A gripper's long tube has to be fixed to the front of a short air cylinder, and must come off again so that a user can change it.

- The tube is Ø25 and polished. Its end rests on the cylinder's front face.
- The cylinder's front is Ø41, with three M3 threads, 7 mm deep, equally spaced on Ø33.
- When the gripper closes, the cylinder's rod pushes the tube away from the cylinder with up to 245 N.
- The tube must be free to be turned to any angle before it is fixed.
- Nothing should stand out more than 1 mm beyond the cylinder's Ø41, and the piece should take no more than 20 mm of the tube's length.

Dry air, room temperature. 200 pieces a year.

The 245 N push tries to draw the tube out, and the tube must stay smooth and free to turn, so the collar grips by friction. Taken as a band with a friction of 0.15, it needs 245 / (0.15 × 2π) = 260 N of clamping, well within an M4 screw.

It is a ring of 6061-T6, turned to Ø41 with a bore 0.03 mm over the tube, and 14 mm thick. One 1 mm slit lets it close. The M4 crosses the slit 16.3 mm from the axis, with its head in a notch; one edge of the head still reaches 0.5 mm beyond Ø41.

Three M3 screws hold the ring to the cylinder. The wall is only 8 mm thick, so their 5.9 mm head seats lie in its middle and leave 1 mm each side. The seats are 3.2 mm deep and bury the heads. The slit falls between two of these screws. The collar is drawn shut on the tube first and screwed down afterwards, so the cylinder's threads do not resist the clamping.

The model, in build123d:

```python
"""Split collar. Z runs along the tube, away from the cylinder, whose front face lies at Z = 136."""

import math
from collections import namedtuple
from build123d import *

WRIST_LENGTH = 85
PLAY = 0.03
LEAD_IN = 0.5
PITCH = {3: 0.5, 4: 0.7, 5: 0.8, 6: 1.0, 7: 1.0, 8: 1.25, 10: 1.5}
CLEARANCE = {3: 3.4, 3.5: 3.9, 4: 4.5, 5: 5.5, 6: 6.6, 8: 9}
CAP_HEAD = {3: 5.5, 4: 7, 5: 8.5, 6: 10, 8: 13, 10: 16}
ADAPTER_T = 5
MOUNT_T = 11
CYLINDER_D = 41
CYLINDER_L = 35
CYLINDER_PCD = 33
COLLAR_T, COLLAR_SLIT, CLAMP_AT = 14, (155, 1), 16.3
TUBE_D = 25
MOUNT_AT = WRIST_LENGTH + ADAPTER_T
CYLINDER_AT = MOUNT_AT + MOUNT_T
COLLAR_AT = CYLINDER_AT + CYLINDER_L


def tan(degrees):
    return math.tan(math.radians(degrees))


def polar(radius, degrees, centre=(0, 0)):
    return centre[0] + radius * math.cos(math.radians(degrees)), centre[1] + radius * math.sin(math.radians(degrees))


def circle_of(pcd, count, start=0):
    return [polar(pcd / 2, start + 360 * k / count) for k in range(count)]


def facing(side, x, y, z):
    """A seat that looks toward +Y (side 1) or -Y (side -1)."""
    return Location(Plane((x, y, z), (1, 0, 0), (0, side, 0)))


def oblong(centre, size, radius=0, turn=0):
    with BuildSketch() as sketch, Locations(centre):
        RectangleRounded(*size, radius, rotation=turn) if radius else Rectangle(*size, rotation=turn)
    return sketch.sketch


def span(u0, u1, v0, v1, radius=0):
    return oblong(((u0 + u1) / 2, (v0 + v1) / 2), (abs(u1 - u0), abs(v1 - v0)), radius)


def disc(centre, radius):
    with BuildSketch() as sketch, Locations(centre):
        Circle(radius)
    return sketch.sketch


def drawn(sketch, plane, start, end, draft=0):
    """The sketch extruded along the plane's normal from start to end; it narrows on the way by the draft."""
    with BuildPart() as part:
        extrude(sketch, abs(end - start), dir=(0, 0, 1), taper=draft)
        if end < start:
            mirror(about=Plane.XY, mode=Mode.REPLACE)
    return plane.offset(start).location * part.part


def chamfered(profile):
    """The corners of a turned profile; a corner (diameter, z, chamfer) becomes two."""
    points, out = [Vector(p[0] / 2, p[1]) for p in profile], []
    for k, corner in enumerate(profile):
        ends = (points[k - 1], points[(k + 1) % len(points)]) if len(corner) > 2 else ()
        out += [points[k] + (end - points[k]).normalized() * corner[2] for end in ends] or [points[k]]
    return [(p.X, p.Y) for p in out]


def turned(*profile):
    """A solid of revolution about Z through corners (diameter, z) or (diameter, z, chamfer)."""
    with BuildPart() as part:
        with BuildSketch(Plane.XZ):
            Polygon(*chamfered(profile), align=None)
        revolve(axis=Axis.Z)
    return part.part


def cut(*solids):
    add(list(solids), mode=Mode.SUBTRACT)


Drilling = namedtuple("Drilling", "kind at d depth through seat sink pitch beyond point", defaults=(True, None, 0, 0, 0, 140))


def tapped(at, m, depth, through=True, pitch=0):
    return Drilling("tapped", at, m, depth, through, pitch=pitch or PITCH[m])


def clear(at, m, depth, seat=0, sink=0):
    return Drilling("clear", at, CLEARANCE[m], depth, True, (CAP_HEAD[m] + (0.4 if m == 3 else 1), seat) if seat else None, sink)


def drilled_depth(hole):
    """How far the drill's full diameter goes."""
    if hole.through:
        return hole.depth
    return hole.depth + (hole.beyond or {"tapped": 3 * hole.pitch, "reamed": 1}.get(hole.kind, 0))


def core_of(hole):
    """The stock drill that opens a hole."""
    core = hole.d - {"tapped": hole.pitch, "reamed": 0.2}.get(hole.kind, 0)
    return round(core + 0.001, 1 if hole.kind == "reamed" or core > 3 else 2)


def hole_solid(hole):
    mouth, end = [(hole.d, 0.6)], [(hole.d, -hole.depth - 0.3 * hole.through), (0, -hole.depth - 0.3 * hole.through)]
    if hole.seat:
        mouth = [(hole.seat[0], 0.6), (hole.seat[0], -hole.seat[1]), (hole.d, -hole.seat[1])]
    if hole.sink:
        mouth = [(hole.sink, 0.6), (hole.sink, 0), (hole.d, (hole.d - hole.sink) / 2)]
    if not hole.through and hole.kind in ("tapped", "reamed", "clear"):
        core, depth = core_of(hole), drilled_depth(hole)
        end = [(hole.d, -hole.depth), *([(core, -hole.depth), (core, -depth)] if core < hole.d else []), (0, -depth - core / 2 / tan(hole.point / 2))]
    return hole.at * turned((0, 0.6), *mouth, *end)


def drill(holes):
    """Cuts the holes from the piece that is being built."""
    for kinds in (("faced",), ("bored",), ("tapped", "clear", "reamed")):
        solids = [hole_solid(hole) for hole in holes if hole.kind in kinds]
        if solids:
            cut(*solids)


def at_each(seat, points, z=0):
    return [seat * Pos(*point, z) for point in points]


def machined(profile, holes=(), cutters=()):
    """A turned piece with its holes, flats and slots."""
    with BuildPart() as part:
        add(turned(*profile))
        if cutters:
            cut(*cutters)
        drill(holes)
    return part.part


COLLAR_END, CLAMP_SEAT, CLAMP_NOTCH = COLLAR_AT + COLLAR_T, 3.5, 7.4
COLLAR_PROFILE = [(TUBE_D + PLAY, COLLAR_AT, 0.3), (CYLINDER_D, COLLAR_AT, 0.3), (CYLINDER_D, COLLAR_END, 0.3), (TUBE_D + PLAY, COLLAR_END, LEAD_IN)]
COLLAR_BOLTS = at_each(Pos(0, 0, COLLAR_END), circle_of(CYLINDER_PCD, 3, 90 - COLLAR_SLIT[0]))
CLAMP = facing(-1, CLAMP_AT, 0, COLLAR_AT + COLLAR_T / 2)  # on the slit, looking toward the screw's head
COLLAR_HOLES = [clear(at, 3, COLLAR_T, 3.2) for at in COLLAR_BOLTS]
CLAMP_HOLES = [clear(CLAMP * Pos(0, 0, CLAMP_SEAT), 4, CLAMP_SEAT), tapped(CLAMP, 4, 16)]

slit = drawn(span(5, CYLINDER_D, -COLLAR_SLIT[1] / 2, COLLAR_SLIT[1] / 2), Plane.XY, COLLAR_AT - 1, COLLAR_END + 1)
notch = CLAMP * drawn(disc((0, 0), CLAMP_NOTCH / 2) + span(0, 10, -CLAMP_NOTCH / 2, CLAMP_NOTCH / 2), Plane.XY, CLAMP_SEAT, CYLINDER_D)

result = machined(COLLAR_PROFILE, COLLAR_HOLES + CLAMP_HOLES, [slit, notch])
```
